Three belt drives in each robot arm need a mount that holds a servo motor and lets it slide to tension the belt: 1,200 a year. From the motor's axis, the motor offers a 30 mm pilot, 2 mm high, and two M4 threads opposite each other on a 46 mm circle, at 45° to the line along which it slides.

The arm has two M4 threads 58 mm apart, centred on the motor and on that same line, which follows the belt on two drives and lies 19° off it on the third. The motor must move 1.5 mm each way along the line. The largest motor weighs 0.63 kg and, at its peak of 1.1 N m, pulls the belt with 115 N, belt preload not counted.

A flat plate does this, so I laser-cut it from 3 mm S235 and zinc-plate it. It needs no bend and no milling.

The centre hole is 30.3 mm and finds the motor's pilot. Two 4.5 mm holes take the motor's screws. At the ends, two slots 4.5 mm wide have 3 mm between their end centres and run along the line of the arm's threads, which gives the 1.5 mm of travel each way. Once the belt is tight, the M4 screws through the slots hold the plate by friction.

The outline follows the holes: 74 mm long, 42 mm wide in the middle and rounded to 8 mm radius at the ends. About 10 mm of steel remains between the centre hole and each slot. The plate is the same when turned end for end, and it serves all three drives.

CAD program (FreeCAD, mm):

```python
"""Motor plate."""

import math
import FreeCAD as App
import Part
from FreeCAD import Vector

CLEARANCE = {2: 2.2, 2.5: 2.9, 3: 3.4, 4: 4.5, 5: 5.5, 8: 8.4}


def ring(diameter, count, first=0):
    turns = [math.radians(first + k * 360 / count) for k in range(count)]
    return [(diameter / 2 * math.cos(t), diameter / 2 * math.sin(t)) for t in turns]


def wraps(circles):
    """A string drawn anticlockwise round circles (u, v, r): centre, radius, first and last angle of each arc."""
    ways = [math.atan2(b[1] - a[1], b[0] - a[0]) - math.acos((a[2] - b[2]) / math.dist(a[:2], b[:2]))
            for a, b in zip(circles, circles[1:] + circles[:1])]
    arcs = []
    for k, (u, v, r) in enumerate(circles):
        sweep = (ways[k] - ways[k - 1]) % math.tau
        arcs.append((u, v, r, ways[k - 1], ways[k - 1] + sweep))
    return arcs


def outline(circles):
    arcs = [[Vector(u + r * math.cos(t), v + r * math.sin(t), 0) for t in (a, (a + b) / 2, b)]
            for u, v, r, a, b in wraps(circles)]
    edges = []
    for arc, following in zip(arcs, arcs[1:] + arcs[:1]):
        edges.append(Part.Arc(*arc).toShape())
        edges.append(Part.LineSegment(arc[2], following[0]).toShape())
    return Part.Face(Part.Wire(edges))


MOTOR_PILOT = 30
MOTOR_SCREWS = ring(46, 2, 45)
PLATE, PLATE_SPAN, TENSION = 3, 58, 1.5
PLATE_OUTLINE = [(-PLATE_SPAN / 2, 0, 8), (-16, -16, 5), (16, -16, 5), (PLATE_SPAN / 2, 0, 8), (16, 16, 5), (-16, 16, 5)]
PLATE_SLOTS = ring(PLATE_SPAN, 2)
PILOT_HOLE = MOTOR_PILOT + 0.3


def make_motor_holes():
    radius = CLEARANCE[4] / 2
    holes = [Part.makeCylinder(PILOT_HOLE / 2, PLATE)]
    for x, y in MOTOR_SCREWS:
        holes.append(Part.makeCylinder(radius, PLATE, Vector(x, y, 0)))
    for x, y in PLATE_SLOTS:
        slot = outline([(x - TENSION, y, radius), (x + TENSION, y, radius)])
        holes.append(slot.extrude(Vector(0, 0, PLATE)))
    return holes


def make_motor_plate():
    plate = outline(PLATE_OUTLINE).extrude(Vector(0, 0, PLATE))
    return plate.cut(make_motor_holes())


result = make_motor_plate()
Part.show(result)
```
